A quadcopter's two skids would spread apart on landing. A flat brace ties them, and this is its outer part, one for each side: 240 a year.

Sizes in mm from the aircraft's centre, x outward:
- The skid lies along y at x = 230. Two clamps on it offer flat top faces, x = 211 to 243 and 47 to 67 either side of the centre line. Each has an M3 screw at x = 217.5 and a 2.7 peg, 2 high, at x = 237, both at y = ±57.
- The brace's middle plate lies below, 26 wide, with 3.4 holes at x = 38 and 80 on the centre line.
- The leg's joint rises between the clamps. It fills y = ±13 from x = 200 outward, and y = ±47 from x = 217.
- Load: 80 N on a leg leaning 25 degrees, so 37 N of pull.
- Wet grass and knocks.

A pull of 37 N is next to nothing: the strip has (26 - 3.4) x 2 = 45 mm² beside a screw hole, so under 1 MPa. What counts is that the brace keeps the skid parallel and weighs little. Phenolic laminate, 2 mm thick, has half the density of aluminium and doesn't corrode in wet grass. It is routed from sheet.

The leg's joint stands in the way of a straight strip, so the strip splits. It is 26 mm wide from x = 30, widens from x = 164, and ends in two arms that lie on the clamps. The opening starts at x = 196, 4 mm before the joint, and the arms pass it 0.5 mm outside y = ±47.

Each arm has a 3.4 mm hole for the clamp's screw and a 3 mm hole for its peg. With two points on each clamp, the skid can't toe in or out. Corners have 2.5 mm radii so that they don't start cracks. Two more holes and two slots, 20 x 3.4 mm, lie along the strip.

The part in CadQuery (millimetres):

```python
"""Brace fork."""

import cadquery as cq

CLEAR3 = 3.4
PEG_HOLE = 3
SKID_X = 230
TEE_L = 94
CLAMP_L = 20
CLAMP_NOSE = 13
CLAMP_SCREW_X = -12.5
CLAMP_PEG_X = 7
BRACE_T = 2
BRACE_W = 26
BRACE_SCREW_XS = (38, 80)
BRACE_HOLE_XS = (120, 160)
FORK_START = 30

CLAMP_Y = (TEE_L + CLAMP_L) / 2
FORK_SCREWS = [(x, 0) for x in BRACE_SCREW_XS] + [(SKID_X + CLAMP_SCREW_X, s * CLAMP_Y) for s in (-1, 1)]
FORK_HOLES = FORK_SCREWS + [(x, 0) for x in BRACE_HOLE_XS]
FORK_PEGS = [(SKID_X + CLAMP_PEG_X, s * CLAMP_Y) for s in (-1, 1)]
FORK_SLOTS, FORK_SLOT = [(179, -6), (179, 6)], (20, 3.4)


def fork_outline():
    tip, inner, outer = SKID_X + CLAMP_NOSE, TEE_L / 2 + 0.5, TEE_L / 2 + CLAMP_L
    half = [(FORK_START, BRACE_W / 2), (164, BRACE_W / 2), (166, 35), (201, outer), (tip, outer), (tip, inner), (215, inner), (196, 22)]
    return [(x, -y) for x, y in half] + half[::-1]


result = (
    cq.Workplane("XY")
    .polyline(fork_outline())
    .close()
    .extrude(BRACE_T)
    .edges("|Z")
    .fillet(2.5)
    .faces(">Z")
    .workplane(origin=(0, 0, BRACE_T))
    .pushPoints(FORK_SLOTS)
    .slot2D(*FORK_SLOT)
    .cutThruAll()
    .pushPoints(FORK_HOLES)
    .hole(CLEAR3)
    .pushPoints(FORK_PEGS)
    .hole(PEG_HOLE)
)
```
